The hub of a large drone is two flat plates, 2 mm thick and 39 mm apart. This wall closes the gap on the nose side and carries the user's accessory connections.

Requirements, measured from the wall's middle:
- It stands in two slots in each plate, 12 x 1.7 mm, centred 44 mm left and right, and must not stand proud of the plates' outer faces.
- Hinge blocks at both ends leave 142 mm of length.
- It takes two panel sockets. Each needs an opening of 19 x 8.5 mm with two corners bevelled by 2.5 mm at one end, and M3 screws 32 mm apart.
- It takes one switch in a 13 mm square opening.
- Plugs are pulled by hand; flight loads pass through the hinge blocks.
- 200 a year.

A flat piece with cut-outs can be routed complete from sheet. Phenolic laminate 1.5 mm thick insulates the sockets and slides into the 1.7 mm slots.

The body is 141 x 39 mm. Two tabs, 10 mm wide, run through both plates and end flush at 43 mm overall, so the wall is held without screws when the upper plate goes on. A 2 mm relief at each tab root lets the shoulders sit flat on the plates.

The sockets lie at mid-height, 41 mm either side of the middle, with their bevelled ends inward. That puts their inner screws 25 mm out and leaves the centre for the switch, whose opening is raised 7.5 mm. The openings' corners have a 1 mm radius, which a small cutter can follow.

The part in build123d (millimetres):

```python
"""Front wall, drawn lying flat: x runs along it, y is up in the hub, and z runs outward from its inner face."""

from build123d import *

PLATE_T, THIN_T = 2, 1.5
M25, M3, M4 = 2.5, 3, 4
CLEAR = {M25: 2.7, M3: 3.2, M4: 4.3}
LEAD_IN = 0.4
HUB_H = 43
HUB_GAP = HUB_H - 2 * PLATE_T
WALL_L = 141
TAB_L = 10
TAB_AT = 44
RELIEF_D = 2
PLUG_X, PLUG_L, PLUG_H, PLUG_NOSE, PLUG_SCREWS = 41, 19, 8.5, 2.5, 32  # ports for the buyer's accessories; the packs' current doesn't pass here
SWITCH_W, SWITCH_Z = 13, 7.5


def wall_outline():
    with BuildSketch(mode=Mode.PRIVATE) as wall:
        Rectangle(WALL_L, HUB_GAP)
        with Locations((TAB_AT, 0), (-TAB_AT, 0)):
            RectangleRounded(TAB_L, HUB_H, LEAD_IN)
            with GridLocations(TAB_L + RELIEF_D, HUB_GAP, 2, 2):
                Circle(RELIEF_D / 2, mode=Mode.SUBTRACT)
    return wall.sketch


with BuildPart() as wall:
    extrude(wall_outline(), amount=THIN_T)
    with BuildSketch() as ports:
        with Locations((PLUG_X, 0)):
            Rectangle(PLUG_L, PLUG_H)
        chamfer(ports.vertices().group_by(Axis.X)[0], PLUG_NOSE)
        mirror(about=Plane.YZ)
        with Locations((0, SWITCH_Z)):
            Rectangle(SWITCH_W, SWITCH_W)
        fillet(ports.vertices(), 1)
    extrude(amount=THIN_T, mode=Mode.SUBTRACT)
    with Locations((PLUG_X, 0), (-PLUG_X, 0)):
        with GridLocations(PLUG_SCREWS, 0, 2, 1):
            Hole(CLEAR[M3] / 2)

result = wall.part
```
